In a sweeper's hopper, waste falls through an opening in a level steel deck into a bag, and this piece keeps it from settling on the strip of deck behind that opening. Measured from the opening's rear edge at deck level, the hopper's rear face, where the deck turns up as a 30 mm rim, is 62 mm back, a service window in it begins 62 mm up and must stay free, and steel side plates stand 282 mm either side of the middle. It bears a few kilograms of wet leaves and grit, and the yearly need is 200.

Waste has to slide off by itself, so the surface should be as steep as the space allows. With 62 mm of depth and the window 62 mm up, that is about 45°, at which litter slides up to a friction of 1.

The piece is a plain rectangle of 2 mm S235, 564 × 85 mm. It fills the width between the side plates and is welded to them and to the deck. Its lower edge stands 2 mm behind the opening and its upper edge reaches the rear face just under the window's sill.

A fold in the deck sheet couldn't do this, because the deck also needs its own upright rim at the back. A separate flat strip needs only a laser cut, no bending. The load is small; 2 mm is chosen so that it can be welded to the neighbouring sheet without burning through.

The part in build123d (millimetres):

```python
"""Hopper slope, drawn flat: x = 0 is the hopper's middle, y runs up the slope from the lower edge, which stands 2 behind the opening, and z = 0 is the underside. It is tilted by 45 degrees when it is welded in."""

import math
from build123d import *

CHUTE_X = 282
SHEET = 2
HOPPER_Y = (1130, 1448)
THROAT = (160, 1176, 1386)


def cos(a):
    return math.cos(math.radians(a))


def rect(u0, u1, v0, v1, r=0):
    return [(u0, v0, r), (u1, v0, r), (u1, v1, r), (u0, v1, r)]


def outline(plane, points, grow=0):
    """A sketch through points (u, v) or (u, v, corner radius), grown all round."""
    with BuildSketch(plane) as sketch:
        Polygon(*[p[:2] for p in points], align=None)
        for u, v, r in (p for p in points if len(p) > 2 and p[2]):
            fillet(sketch.vertices().sort_by_distance((u, v, 0))[0], r)
        if grow:
            offset(amount=grow)
    return sketch.sketch


def prism(plane, points, depth, mode=Mode.ADD, grow=0):
    """Feature: an outline extruded from its plane."""
    extrude(outline(plane, points, grow), abs(depth), dir=plane.z_dir * math.copysign(1, depth), mode=mode)


SLOPE_ANGLE = 45

with BuildPart() as part:
    prism(Plane.XY, rect(-CHUTE_X, CHUTE_X, 0, (HOPPER_Y[1] - THROAT[2] - 2) / cos(SLOPE_ANGLE)), SHEET)

result = part.part
```
